On each folding arm of a drone, the tail of an aluminium hinge fitting is bonded over a carbon tube, and this piece squeezes the tail shut on it, outdoors and under vibration. From the tail's end, the fitting is 39 mm in outside diameter, has one slit 1.5 mm wide and 20 mm long on its underside, a 3 mm key pin pressed into a hole on top at 10.5 mm, which must not work out, and windows from 23 mm on that must stay open. The joint bends with up to 53 N m at the tail's end, and 300 pieces are needed a year.

The squeeze has to cover the whole slit, trap the key pin and stop short of the windows. A length of 21 mm does all three: the slit ends at 20, the pin sits at 10.5 and the windows begin at 23.

I mill the collar from 6061 as a split ring with one ear. The bore is 39.05 mm, so it slides on, with a 0.3 mm lead-in at both ends. The ring is 42 mm outside; its wall of about 1.5 mm is thin enough to follow the tail as it closes.

Two M3 screws at 5.5 and 15.5 mm share the pull along the length. Drawn to 0.4 kN each, they put 800 N / (1.475 × 21) mm² = 26 MPa of plain pull in the ring. They also pull 25.5 − 20.3 = 5.2 mm outside the middle of its wall, and so bend it beside the ear. The tail props the ring there and leaves, by my estimate, 1.5 mm of that lever: 800 N × 1.5 mm / (21 × 1.475² / 6) mm³ = 158 MPa. Together that is about 185 MPa, and 6061-T6 yields at 276. At 1 kN each it would be about 460 MPa and the ring would yield, so the screws get 0.24 N m and no more. The 53 N m do not hang on this squeeze, for the bond carries them: the tube sits 42 mm deep in the tail, and 53,000 N mm / (π × 17.5² × 42) mm³ = 1.3 MPa of mean shear, or about 1.5 with the windows taken off, where a structural epoxy bears over 10. They pass clear through one side of the ear and thread into the other, so no nuts are needed; thread lock keeps them from shaking loose. Fillets of 3.2 mm ease the step from thin ring to 9 mm ear.

The model, in build123d:

```python
"""Inner collar. z = 0 lies at the tail's end; the ear points to +x, which is down on the arm, over the tail's slit."""

import math
from build123d import *

SEAT = 0.05
SLIT = 1.5
LEAD_IN = 0.5
CLEAR = {3: 3.4, 4: 4.5, 5: 5.5, 6: 6.6}
HINGE_D = 39
COLLAR_D, EAR_WIDTH, EAR_SCREW_R, EAR_END, EAR_FILLET, COLLAR_LEAD_IN = 42, 9, 25.5, 3.5, 3.2, 0.3
INNER_COLLAR = 21
INNER_COLLAR_SCREWS = (5.5, 15.5)
TOP = (Align.CENTER, Align.CENTER, Align.MAX)


def holes(plane, points, d, depth):
    with Locations(plane), Locations(*points):
        Cylinder(d / 2, depth, align=TOP, mode=Mode.SUBTRACT)


def lead_in(plane, d, size=LEAD_IN, points=((0, 0),)):
    with Locations(plane), Locations(*points):
        Cone(d / 2, d / 2 + size, size, align=TOP, mode=Mode.SUBTRACT)


def level(z):
    return Plane.XY.offset(z)


def under(z):
    """A face that looks down, with x and y as in plan but for the sign of y."""
    return Plane((0, 0, z), x_dir=(1, 0, 0), z_dir=(0, 0, -1))


def flank(y):
    """A face that looks toward +y, with the coordinates (z, x)."""
    return Plane((0, y, 0), x_dir=(0, 0, 1), z_dir=(0, 1, 0))


def eared_ring(d, ears, width):
    """A ring's outside with ears along x, each given by the x of its end."""
    with BuildSketch() as ring:
        Circle(d / 2)
        for end in ears:
            with Locations((end / 2, 0)):
                RectangleRounded(abs(end), width, 1)
        fillet([v for v in ring.vertices() if abs(abs(v.Y) - width / 2) < 0.01 and abs(math.hypot(v.X, v.Y) - d / 2) < 0.01], EAR_FILLET)
    return ring.sketch


def pinch_holes(points, width, d=3):
    """Screws across a slit at y = 0, at (z, x): clear in the near ear, tapped in the far one."""
    holes(flank(width / 2), points, d, width)
    holes(flank(width / 2), points, CLEAR[d], width / 2)


def slit(x0, x1, z0, z1):
    with Locations(((x0 + x1) / 2, 0, (z0 + z1) / 2)):
        Box(x1 - x0, SLIT, z1 - z0, mode=Mode.SUBTRACT)


length = INNER_COLLAR
screws = INNER_COLLAR_SCREWS

with BuildPart() as collar:
    extrude(eared_ring(COLLAR_D, [EAR_SCREW_R + EAR_END], EAR_WIDTH), length)
    holes(level(length), [(0, 0)], HINGE_D + SEAT, length)
    lead_in(level(length), HINGE_D + SEAT, COLLAR_LEAD_IN)
    lead_in(under(0), HINGE_D + SEAT, COLLAR_LEAD_IN)
    slit(0, COLLAR_D, 0, length)
    pinch_holes([(z, EAR_SCREW_R) for z in screws], EAR_WIDTH)

result = collar.part
```
